All control units go on one plate, tested on the bench and then fitted to the tug's tower. In mm, x is from the centreline and heights are from the floor.

Posts: 25 wide, at x = ±209.4. The plate's own M6 screws come through them from behind at 365 and 612. The front cover's M6 screws pass at 490 and 692. Room: x = ±226.7, between the front cover's walls, from 325 up to 775; above 723 the walls round in, to ±194 at 775. A battery tray is 28 behind, and a cross tube between the posts lies against the plate's back from 700 to 725.

Units, about 6 kg, with screw spacing: two servo drives 96 x 126 (140), two contactors (56), fuse (96), relay (88), computer 164 x 84 (178), rail 320 long (250) with units 90 high, circuit board 140 x 80 (130 x 70), fan 80 (71.5 square), two harness bars (336). The front cover's docking socket (92) must sit at x = 85, height 747. Leads must cross to the back. 150 a year.

With the battery tray 28 mm behind, nobody can hold a nut there. Most units are therefore screwed on from the front, into 22 pressed-in M4 nuts. The board stands on pressed-in standoffs, and the fan is screwed on from behind at the bench. Four pressed-in M6 nuts take the screws from the posts, and 6.6 mm holes let the front cover's screws through.

The plate is 3.04 mm aluminium 5052, laser cut and left flat. It spreads the drives' heat and is light to handle. It measures 448 x 387 mm, just wider than the posts, and a tab 112 mm wide rises to a height of 760 for the docking socket.

The heavy-current units sit at the bottom, near the motors' leads, the rail in the middle, computer and board on top. Behind the fan, twelve slots pass the air. They are 4 mm wide at most, to keep fingertips from the blades: ISO 13857 asks 2 mm from such a slot to the blades, and these turn about 7 mm from the plate's back. Eight slots of 6 mm would give the air the same area, but need 10 mm, 3 more than there is. Two 30 mm holes with room for grommets take leads to the back.

The part in FreeCAD (millimetres):

```python
"""Electronics plate, drawn lying on its back: y is the height from the floor, and the face z = 0 goes against the posts."""

import math
import FreeCAD as App
import Part
from FreeCAD import Vector

SHEET = 1.9
PANEL = 3.04
BAR = 4.76
CLEAR = {3: 3.4, 4: 4.5, 5: 5.5, 6: 6.6, 8: 9, 10: 11, 12: 13.5}  # ISO 273
SIDES = (-1, 1)  # the robot's right, its left
BODY_HALF = 232
FAN_P = 71.5  # pitch of the four screw holes
FAN_BORE = 76.4  # air duct's inner diameter
CLINCH = {4: (5.4, 7.9, 2), 6: (8.7, 11, 4)}  # self-clinching nuts: hole, body, height
TUBE = 25
HINGE_LEAF = 1.5
HINGE_X = BODY_HALF - SHEET - HINGE_LEAF
POST_OUT = HINGE_X - SHEET - BAR
POST_X = POST_OUT - TUBE / 2
SHELL_CLIP_Z = (490, 692)
PLATE_BOLT_Z = (365, 612)
GEAR_PLATE_HALF = 224
GEAR_PLATE_Z = (335, 722)
SERVO_AT = [(s * 138, 420) for s in SIDES]
SERVO_EAR = 70
CONTACTOR_AT, CONTACTOR_EAR = [(s * 38, 385) for s in SIDES], 28
FUSE_AT = (0, 444)
FUSE_EAR = 48
RELAY_AT = (0, 477)
RELAY_EAR = 44
DOCK_AT = (85, 747)
DOCK = (76, 22, 26)
DOCK_EAR = 46
TIE_BAR_Z = (505, 616)
TIE_BAR_X = 168
RAIL_AT = (-56, 560)
DIN_SCREW_X = 125
FAN_AT, FAN_SLOT, FAN_SLOTS = (150, 560), 4, 12
COMPUTER_AT = (-88, 672)
COMPUTER_EAR = 89
BOARD_AT = (122, 668)
BOARD_HOLES = (65, 35)
STANDOFF = (4.2, 10)
GROMMET_AT, GROMMET = [(30, 640), (30, 685)], (30, 24)


def four(x, y, centre=(0, 0)):
    return [(centre[0] + i * x, centre[1] + j * y) for i in SIDES for j in SIDES]


def holes(points, diameter):
    return [Part.makeCylinder(diameter / 2, PANEL, Vector(x, y, 0)) for x, y in points]


def rounded_plate(x, y, width, height, radius):
    """Sheet with rounded corners, its low corner at x, y."""
    box = Part.makeBox(width, height, PANEL, Vector(x, y, 0))
    corners = [e for e in box.Edges if e.BoundBox.ZLength > PANEL / 2]
    return box.makeFillet(radius, corners)


def slot(x, y, length, width):
    """Round-ended slot along x, centred at x, y."""
    r = width / 2
    a = length / 2 - r
    p1, p2 = Vector(x - a, y - r, 0), Vector(x + a, y - r, 0)
    p3, p4 = Vector(x + a, y + r, 0), Vector(x - a, y + r, 0)
    wire = Part.Wire([
        Part.LineSegment(p1, p2).toShape(),
        Part.Arc(p2, Vector(x + a + r, y, 0), p3).toShape(),
        Part.LineSegment(p3, p4).toShape(),
        Part.Arc(p4, Vector(x - a - r, y, 0), p1).toShape(),
    ])
    return Part.Face(wire).extrude(Vector(0, 0, PANEL))


UNIT_SCREWS = [
    *[(x, z + s * SERVO_EAR) for x, z in SERVO_AT for s in SIDES],
    *[(x, z + s * CONTACTOR_EAR) for x, z in CONTACTOR_AT for s in SIDES],
    *[(x + s * ear, z) for (x, z), ear in ((FUSE_AT, FUSE_EAR), (COMPUTER_AT, COMPUTER_EAR), (RELAY_AT, RELAY_EAR), (DOCK_AT, DOCK_EAR)) for s in SIDES],
]
PLATE_BOLTS = [(s * POST_X, z) for s in SIDES for z in PLATE_BOLT_Z]
RAIL_SCREWS = [(RAIL_AT[0] + s * DIN_SCREW_X, RAIL_AT[1]) for s in SIDES]
TIE_BAR_FEET = [(s * TIE_BAR_X, z) for z in TIE_BAR_Z for s in SIDES]
PLATE_THREADS = [*UNIT_SCREWS, *RAIL_SCREWS, *TIE_BAR_FEET]
FAN_SCREWS = four(FAN_P / 2, FAN_P / 2, FAN_AT)

plate = rounded_plate(-GEAR_PLATE_HALF, GEAR_PLATE_Z[0], 2 * GEAR_PLATE_HALF, GEAR_PLATE_Z[1] - GEAR_PLATE_Z[0], 5)
tab_width = 2 * DOCK_EAR + 20
tab_height = 2 * (DOCK_AT[1] - GEAR_PLATE_Z[1]) + DOCK[1] + 4
tab = rounded_plate(DOCK_AT[0] - tab_width / 2, GEAR_PLATE_Z[1] - tab_height / 2, tab_width, tab_height, 5)
plate = plate.fuse(tab).removeSplitter()

cutters = [
    *holes([(s * POST_X, z) for s in SIDES for z in SHELL_CLIP_Z], CLEAR[6]),
    *holes(PLATE_BOLTS, CLINCH[6][0]),
    *holes(PLATE_THREADS, CLINCH[4][0]),
    *holes(four(*BOARD_HOLES, BOARD_AT), STANDOFF[0]),
    *holes(GROMMET_AT, GROMMET[0]),
    *holes(FAN_SCREWS, 5.8),
]
for k in range(FAN_SLOTS):  # 4 wide at most, so that no fingertip reaches the blades
    rise = (k - (FAN_SLOTS - 1) / 2) * FAN_BORE / FAN_SLOTS
    cutters.append(slot(FAN_AT[0], FAN_AT[1] + rise, 2 * math.sqrt((FAN_BORE / 2) ** 2 - rise**2), FAN_SLOT))

result = plate.cut(cutters)
Part.show(result)
```
